A linear stepper motor needs a passive track that closes its magnetic circuit and also guides its carriage. Datum: middle of the top face; x across, y along the travel, in mm.

- Motor: poles 34.2 wide, centred, tooth pitch 1.016, running 0.045 above the top.
- Four support rollers, 13 diameter and 5 wide, run on top at 19 to 24 each side of centre and 32 before and behind the carriage's middle; up to 160 N each.
- Side rollers run on flanks at x ±24.9, between 4.3 and 9.3 below the top, pressed with up to 39 N. Their screw heads reach 10.8 down and must clear the plate below.
- Carriage stroke 406.4, then 1.6 to a 12.7 diameter rubber stop on an M4 screw. The struck walls are 30.15 from the carriage's middle.
- The plate below has screw holes for 10-32 at x ±12.2, y 0 and ±171.45.
- Clean indoor air; 150 a year.

The track must conduct flux and carry rollers on one ground face. I use mild steel bar: sawn, ground on four faces, tapped, grooved in two cuts, ground again on top and hard chromed.

The stops belong at 203.2 + 30.15 + 1.6 + 6.35 = 241.3 mm from the middle. Another 7.2 mm to each end gives 497 mm. A height of 11.95 mm leaves 1.15 mm under the side rollers' screws.

The 488 cross grooves are 60° vees, 0.508 mm wide and 0.44 mm deep. They end in one lengthwise groove at each side, 34.3 mm apart, so the lands outside stay smooth for the rollers. The 10-32 threads are blind and leave the top unbroken.

At 160 N, line contact over 4.6 mm gives about 440 MPa, while this steel starts to yield near 1.8 x 235 = 420 MPa. The chrome helps against wear only, so the lands' life must be tested.

CAD program (CadQuery, mm):

```python
"""Long platen."""

import cadquery as cq

M4 = (4, 0.7, 3.3, 4.5)
UNF10 = (4.83, 0.794, 4.05, 5.1)  # 10-32 UNF
EDGE = 0.4  # chamfer on milled edges
LONG = 0
STROKE = (406.4, 203.2)
BASE_L = [stroke + 116 for stroke in STROKE]
PLATEN_W, PLATEN_H, PLATEN_START = 49.8, 11.95, 25.4
PLATEN_L = [length - PLATEN_START for length in BASE_L]
PITCH, TOOTH, BAND = 1.016, 0.508, 34.3  # teeth, and the width of the toothed band between the two lands
GROOVE_DEEP = 0.44
GROOVES = [2 * int(length / PITCH / 2 - 0.5) for length in PLATEN_L]
FIX_ACROSS, FIX_PITCH, FIX_PAIRS = 24.4, 171.45, (3, 2)  # 10-32 holes underneath
FIX_DEEP = 6.4
BUMPER_IN = 7.2
BUMPER_TAP = 6.5


def drill_depth(thread, depth):
    return depth + 2 * thread[1]


def blind_thread(body, plane, points, thread, depth):
    return (
        body.copyWorkplane(cq.Workplane(plane))
        .pushPoints(points)
        .hole(thread[0], depth)
        .pushPoints(points)
        .hole(thread[2], drill_depth(thread, depth))
    )


def fix_holes(stage):
    """The platen's 10-32 holes, from its middle."""
    pairs = FIX_PAIRS[stage]
    return [(side * FIX_ACROSS / 2, (k - (pairs - 1) / 2) * FIX_PITCH) for k in range(pairs) for side in (-1, 1)]


def bumper_holes(stage):
    return [(0, end * (PLATEN_L[stage] / 2 - BUMPER_IN)) for end in (-1, 1)]


def grooves(stage):
    """The grooves between the teeth, and one along each land in which they end."""
    vee = [(-TOOTH / 2, 0), (0, -GROOVE_DEEP), (TOOTH / 2, 0)]
    along = cq.Workplane("XZ").polyline(vee).close().extrude(PLATEN_L[stage] / 2, both=True)
    across = cq.Workplane("YZ", origin=(-BAND / 2, 0, 0)).polyline(vee).close().extrude(BAND)
    return (
        cq.Workplane("XY").rarray(BAND, 1, 2, 1).eachpoint(along.val()),
        cq.Workplane("XY").rarray(1, PITCH, 1, GROOVES[stage]).eachpoint(across.val()),
    )


stage = LONG

bar = (
    cq.Workplane("XY")
    .box(PLATEN_W, PLATEN_L[stage], PLATEN_H, centered=(True, True, False))
    .translate((0, 0, -PLATEN_H))
    .faces(">Z")
    .edges()
    .chamfer(EDGE)
)
underside = cq.Plane(origin=(0, 0, -PLATEN_H), xDir=(1, 0, 0), normal=(0, 0, -1))
bar = blind_thread(bar, underside, fix_holes(stage), UNF10, FIX_DEEP)
bar = blind_thread(bar, "XY", bumper_holes(stage), M4, BUMPER_TAP)
land_grooves, tooth_grooves = grooves(stage)

result = bar.cut(land_grooves).cut(tooth_grooves)
```
